Design the adapter between a servo motor and the gear housing it stands on. Depths run from the motor's flange face toward the gears.

- Motor: flange 180 square, corners on Ø230; pilot Ø114.3 × 3; four M12 screws on Ø200, which pass through into the housing.
- Housing: seat at 20, with a Ø130 bore from there to 55.
- The gear's Ø50 hub passes through the middle. It needs a shaft seal, 50 × 72 × 12.5, from 5 to 17.5. A ball bearing on the hub, 110 outside and 27 wide, lies from 26 to 53; a circlip on the hub, from 24 to 26, holds it and turns with the gear. The motor's shaft locates the gear, so the bearing's outer ring must be free to slide.

Peak motor torque is 45 N m. Grease on the gear side must not reach the motor. Yearly need: 300.

Nearly every surface is round and shares one axis, so this is a lathe part. I take cast iron from continuous-cast bar: it is sound right through, and at 300 a year it saves a pattern. The Ø230 flange is then milled to 180 square to match the motor, and drilled with four 13.5 mm holes.

The flange is 20 mm thick. From it a pilot of Ø129.9 runs to a depth of 53, which stops 2 mm short of the housing's floor.

Inside, the seats step from both ends. On the motor's side come the Ø114.3 recess, 4 deep, and the Ø72 seal seat, which ends at a shoulder at 17.5. On the gear side the bearing's bore is Ø110.04, so the ring slides. Its shoulder lies at 25, 1 mm clear of the ring. Within the shoulder a Ø96 recess goes on to 21, so that the circlip turns freely, 3 mm off the recess's floor. About 10 mm of wall remains round the bearing.

The part in FreeCAD (millimetres):

```python
"""Swivel motor plate."""

import math
import FreeCAD as App
import Part
from FreeCAD import Vector

UP = Vector(0, 0, 1)
CLEAR = {3: 3.4, 4: 4.5, 5: 5.5, 6: 6.6, 8: 9, 10: 11, 12: 13.5, 16: 17.5, 20: 22}
SLIP = 0.04
REGISTER = 0.1


class Motor:
    """A servo motor with its flange face at z = 0 and its shaft along +z."""

    def __init__(self, side, corner_d, pilot_d, screw_circle, screw):
        self.side = side
        self.corner_d = corner_d
        self.pilot_d = pilot_d
        self.screw_circle = screw_circle
        self.screw = screw


def polar(r, angle):
    return r * math.cos(math.radians(angle)), r * math.sin(math.radians(angle))


def circle(d, count, start=0):
    return [polar(d / 2, start + k * 360 / count) for k in range(count)]


SWIVEL_MOTOR = Motor(180, 230, 114.3, 200, 12)
BEARING_6310 = (50, 110, 27)
BIG_SEAL = (50, 72, 12.5)
S_PLATE_PILOT = 130
S_PLATE_T, S_BEARING_Z = 20, 26
S_BEARING_SEAT = (BEARING_6310[1] + SLIP) / 2  # the motor's shaft alone locates the pinion: the outer ring slides, 1 off the shoulder
S_PLATE = [(SWIVEL_MOTOR.pilot_d / 2, 0, -0.5), (SWIVEL_MOTOR.corner_d / 2, 0), (SWIVEL_MOTOR.corner_d / 2, S_PLATE_T), ((S_PLATE_PILOT - REGISTER) / 2, S_PLATE_T),
           ((S_PLATE_PILOT - REGISTER) / 2, 53, -1), (S_BEARING_SEAT, 53, -1), (S_BEARING_SEAT, S_BEARING_Z - 1), (48, S_BEARING_Z - 1), (48, 21), (30, 21), (30, 17.5),
           (BIG_SEAL[1] / 2, 17.5), (BIG_SEAL[1] / 2, 4, -0.5), (SWIVEL_MOTOR.pilot_d / 2, 4)]


def outline(points):
    """The face of an outline of (radius, z) points; a negative third number chamfers the corner."""
    places = [Vector(p[0], 0, p[1]) for p in points]
    corners = []
    for k, point in enumerate(points):
        before, here, after = places[k - 1], places[k], places[(k + 1) % len(places)]
        if len(point) > 2:
            back = -point[2]
            corners.append(here + (before - here).normalize() * back)
            corners.append(here + (after - here).normalize() * back)
        else:
            corners.append(here)
    return Part.Face(Part.makePolygon(corners + [corners[0]]))


def turned(profile):
    """A profile revolved about z."""
    return outline(profile).revolve(Vector(0, 0, 0), UP, 360)


side = SWIVEL_MOTOR.side
adapter = turned(S_PLATE)
adapter = adapter.common(Part.makeBox(side, side, 200, Vector(-side / 2, -side / 2, -100)))

holes = [Part.makeCylinder(CLEAR[SWIVEL_MOTOR.screw] / 2, S_PLATE_T, Vector(x, y, 0), UP)
         for x, y in circle(SWIVEL_MOTOR.screw_circle, 4, 45)]
adapter = adapter.cut(holes)

result = adapter
Part.show(result)
```
